A robot vacuum's spinning laser head needs a cover that it can see through all round, and that notices when the robot wedges itself under a sofa. The datum is the head's axis, with y rearward and heights from the floor. The head is 64.4 mm across; its screws end at 93 mm and its beam lies at 84 mm. The cover comes up through a 96 mm hole, half in the lid and half in the fixed top panel, and may reach 110 mm. Lid and panel lie on the deck at 75 mm. The cover's flange also fills the deck's hatch, through which the head is lifted out with its base and motor. The hatch is a band round circles of 42.6 mm radius on the axis, 14 mm at (-50, 0), and 5 mm at three screws that lie 46 mm out at 215, 270 and 325 degrees, counted from x toward y. Four posts, 4.4 mm thick, hold it under screws with 7 mm washers at about 72.8 mm. Those at (±26, -48) have hard seats at 71 mm. Those at (-45, 29) and (52, -6) have springs that push up with 0.9 N each at 71.3 mm. The deck stops the movement after 1 degree. A light barrier at y 39, with its beam at 60 mm, must be broken by a push of about 6 N near the top. We build 300,000 a year.

The cover is its own touch sensor. It rocks on two narrow beads over the front seats, and a push at the top tips its rear down against the springs. They hold 0.9 x (77 + 42) = 107 N mm; with the top 26 mm above the pivots, movement starts at about 4 N.

A rib behind the rear post runs down to 60.7 mm, 0.7 mm above the beam. It lies 87 mm behind the pivots, so 1 degree moves it 1.5 mm, twice what the barrier needs.

The slit runs from 79.5 to 88.3 mm round the beam. Three posts of 4.4 mm bridge it and each hides about 6 degrees; their ends are rounded where they would crack. The top is at 96.8 mm, and its underside clears the head's screws by 2 mm, and by about 0.7 mm when the cover is fully tipped.

PC-ABS takes the knocks. In the mould, three slides form the slit between the posts. The flange lies below lid and top panel, which hide the screws in its four lugs; its inner part shows in the gap of about 6.5 mm round the cover.

The part in build123d (millimetres):

```python
"""Turret cap."""

import math
from build123d import *

TALL_DRAFT = 0.6
WALL = 2
ROUND, ROOT = WALL / 2, WALL / 4  # radii of inside corners, and at the roots of ribs
PLAY = 0.2  # running play of moulded faces
HEIGHT = 96.8
DECK = 75
CEILING = DECK - WALL
CAP_D, CAP_TOP_D, CAP_FOOT_D, SLIT = 81, 77, 83, (79.5, 88.3)
POST_ANGLES, POST_WIDTH = (90, 210, 330), 4.4
CAP_PIVOT = (26, -48)
CAP_SPRUNG = [(-45, 29), (52, -6)]
CAP_SEAT, CAP_UNDER, CAP_HELD, CAP_LUG_R, CAP_POST = 71, 71.3, 72.8, 5.2, 4.4  # heights of the pivots, the lugs' undersides and the screws' washers
CAP_BEAM, CAP_TRIP = 39, 0.7  # the light beam behind the axis, and the flag's way down to it
CAP_GATE_X = -63  # a flat on the flange keeps the gate's vestige 1 clear of the deck
FORK_EAR = (4, 6)
LIDAR_Z = 63
LIDAR_EARS = (215, 270, 325)
LIDAR_EAR_R = 46
BELT_SPAN = 50
ADD = Mode.ADD
CUT = Mode.SUBTRACT
AXIS = [(0, 0)]
INSIDE = -1


def sin(angle):
    return math.sin(math.radians(angle))


def cos(angle):
    return math.cos(math.radians(angle))


def tan(angle):
    return math.tan(math.radians(angle))


def polar(radius, angle, about=(0, 0)):
    return about[0] + radius * cos(angle), about[1] + radius * sin(angle)


def both(*places):
    """Each place on the left and on the right."""
    return [(side * x, y) for x, y in places for side in (1, -1)]


def rect(x0, x1, y0, y1, corner=0):
    with BuildSketch() as outline:
        with Locations(((x0 + x1) / 2, (y0 + y1) / 2)):
            RectangleRounded(abs(x1 - x0), abs(y1 - y0), corner) if corner else Rectangle(abs(x1 - x0), abs(y1 - y0))
    return outline.sketch


def centred(width, height, at=(0, 0), corner=0):
    return rect(at[0] - width / 2, at[0] + width / 2, at[1] - height / 2, at[1] + height / 2, corner)


def oval(length, width, at=(0, 0), angle=0):
    with BuildSketch() as outline:
        with Locations(at):
            SlotOverall(length, width, rotation=angle)
    return outline.sketch


def poly(points, corner=0):
    """A closed outline. A point with four numbers is reached by an arc through the first two."""
    edges = [Edge.make_three_point_arc(a[-2:], b[:2], b[2:]) if len(b) == 4 else Edge.make_line(a[-2:], b) for a, b in zip(points, [*points[1:], points[0]])]
    with BuildSketch() as outline:
        add(Face(Wire(edges)))
        if corner:
            fillet(outline.vertices(), corner)
    return outline.sketch


def wrapped(circles):
    """The outline of a band round circles (x, y, r), listed anticlockwise."""
    ways = [math.degrees(math.atan2(b[1] - a[1], b[0] - a[0]) - math.acos((a[2] - b[2]) / math.dist(a[:2], b[:2]))) for a, b in zip(circles, [*circles[1:], circles[0]])]
    points = []
    for (x, y, r), come, go in zip(circles, [ways[-1], *ways], ways):
        points += [polar(r, come, (x, y)), (*polar(r, come + (go - come) % 360 / 2, (x, y)), *polar(r, go, (x, y)))]
    return poly(points)


def pad(outlines, start, end, draft=0, mode=ADD, on=Plane.XY):
    """Extrudes outlines from one height to another; with draft they narrow on the way."""
    solids = [Solid.extrude(face, (0, 0, end - start)) for outline in (outlines if isinstance(outlines, list) else [outlines]) for face in outline.faces()]
    if draft:
        solids = [solid.draft(solid.faces().sort_by(Axis.Z)[1:-1], Plane.XY if end > start else -Plane.XY, draft) for solid in solids]
    add([on.offset(start).location * solid for solid in solids], mode=mode)


def rods(places, diameter, start, end, draft=0, mode=ADD, on=Plane.XY):
    """Round bosses, pins or holes; with draft they narrow from start to end."""
    length, way = abs(end - start), on.z_dir * math.copysign(1, end - start)
    planes = [Plane(on.from_local_coords((x, y, start)), z_dir=way) for x, y in places]
    add([Solid.make_cone(diameter / 2, diameter / 2 - length * tan(draft), length, p) if draft else Solid.make_cylinder(diameter / 2, length, p) for p in planes], mode=mode)


def turned(profile, places=AXIS, mode=ADD):
    """Revolves a profile of (radius, height) about upright axes."""
    solid = Solid.revolve(Plane.XZ * poly(profile).face(), 360, Axis.Z)
    add([Pos(x, y) * solid for x, y in places], mode=mode)


def corners(part, way, level=None):
    """The sharp INSIDE or OUTSIDE edges of a part; with a level, those that lie at that height."""
    sides = {}
    for face in part.faces():
        for edge in face.edges():
            if level is None or all(abs((edge @ u).Z - level) < 1e-3 for u in (0, 0.5, 1)):
                sides.setdefault(edge, []).append((face.normal_at(edge @ 0.5), edge % 0.5))
    return ShapeList(edge for edge, ((first, along), *other) in sides.items() if other and way * first.cross(other[0][0]).dot(along) > sin(10))


LIDAR_SCREWS = [polar(LIDAR_EAR_R, a) for a in LIDAR_EARS]


def lugs(places, radius, side=1, reach=5):
    """Round-ended tongues from a wall out to screws."""
    return [oval(2 * radius + reach, 2 * radius, polar(reach / 2, turn, (side * x, y)), turn) for x, y, way in places for turn in [90 + side * (way - 90)]]


CAP_PIVOTS = both(CAP_PIVOT)


def hatch(more=0):
    """The opening through which the lidar is lifted out."""
    return wrapped([(0, 0, CAP_FOOT_D / 2 + 1.1 + more), (-BELT_SPAN, 0, 14 + more), *[(*at, 5 + more) for at in LIDAR_SCREWS]])


def cap_lugs(places, more=0):
    return lugs([(x, y, math.degrees(math.atan2(-y, -x))) for x, y in places], CAP_LUG_R + more, reach=10)


CAP_INSIDE = [(0, HEIGHT - 1.8), (CAP_TOP_D / 2 - 1.3, HEIGHT - 1.8), (CAP_D / 2 - 2.6, SLIT[1]), (CAP_FOOT_D / 2 - 3, SLIT[0]), (CAP_FOOT_D / 2 - 2.2, CEILING)]

with BuildPart() as cap:
    posts = CAP_PIVOTS + CAP_SPRUNG
    pad([hatch(-0.3), *cap_lugs(posts)], CEILING, DECK - PLAY)  # the flange lies in the deck, clear of panel and lid
    pad(rect(CAP_GATE_X - 5, CAP_GATE_X, -10, 10), CEILING, DECK, mode=CUT)
    rods(AXIS, CAP_FOOT_D - 2, CEILING, DECK, mode=CUT)
    rods(posts, 2 * CAP_LUG_R, CEILING, CAP_UNDER)
    pad([centred(2 * CAP_LUG_R - 1, 1, at) for at in CAP_PIVOTS], CAP_UNDER, CAP_SEAT)  # it rocks on these beads
    rods(posts, 2 * CAP_LUG_R - 2.8, CAP_HELD, DECK, mode=CUT)
    rods(posts, CAP_POST + 2 * PLAY, CAP_SEAT, CAP_HELD, mode=CUT)
    crown = [(CAP_D / 2, SLIT[1]), (CAP_D / 2 - 0.4, 92.5, CAP_TOP_D / 2 + 0.6, HEIGHT - 0.6), (CAP_TOP_D / 2 + 0.1, HEIGHT - 0.15, CAP_TOP_D / 2 - 0.5, HEIGHT), (0, HEIGHT)]
    turned([(CAP_FOOT_D / 2 + 0.1, CEILING), (CAP_FOOT_D / 2, SLIT[0] - 1), (CAP_FOOT_D / 2 - 0.5, SLIT[0]), *crown, *CAP_INSIDE])
    fillet(corners(cap.part, INSIDE, CAP_INSIDE[0][1]), ROUND)
    fillet(corners(cap.part, INSIDE, DECK - PLAY), ROOT)
    with BuildPart(mode=CUT):  # the slit, less three posts with rounded roots
        turned([(30, SLIT[0] + 0.25), (45, SLIT[0] - 0.25), (45, SLIT[1] + 0.25), (30, SLIT[1] - 0.25)])
        for angle in POST_ANGLES:
            w, low, high = POST_WIDTH / 2, SLIT[0] - 0.4, SLIT[1] + 0.4
            side = [(w + 2.6, low), (w + 0.76, low + 0.76, w, low + 2.6), (w, high - 2.6), (w + 0.76, high - 0.76, w + 2.6, high)]
            other = [(-w - 2.6, high), (-w - 0.76, high - 0.76, -w, high - 2.6), (-w, low + 2.6), (-w - 0.76, low + 0.76, -w - 2.6, low)]
            pad(poly(side + other), 25, 50, mode=CUT, on=Plane.YZ.rotated((0, 0, angle)))
    with BuildPart():  # a rib behind the rear post runs on down as the sensor's flag
        pad(centred(2.4, 4.2, (0, CAP_BEAM)), HEIGHT - 1, LIDAR_Z - FORK_EAR[1] / 2 + CAP_TRIP, TALL_DRAFT)
        turned([(CAP_BEAM + 1, CEILING + 1), (45, CEILING + 1), (45, HEIGHT), (CAP_BEAM - 1.2, HEIGHT)], mode=CUT)

result = cap.part
```
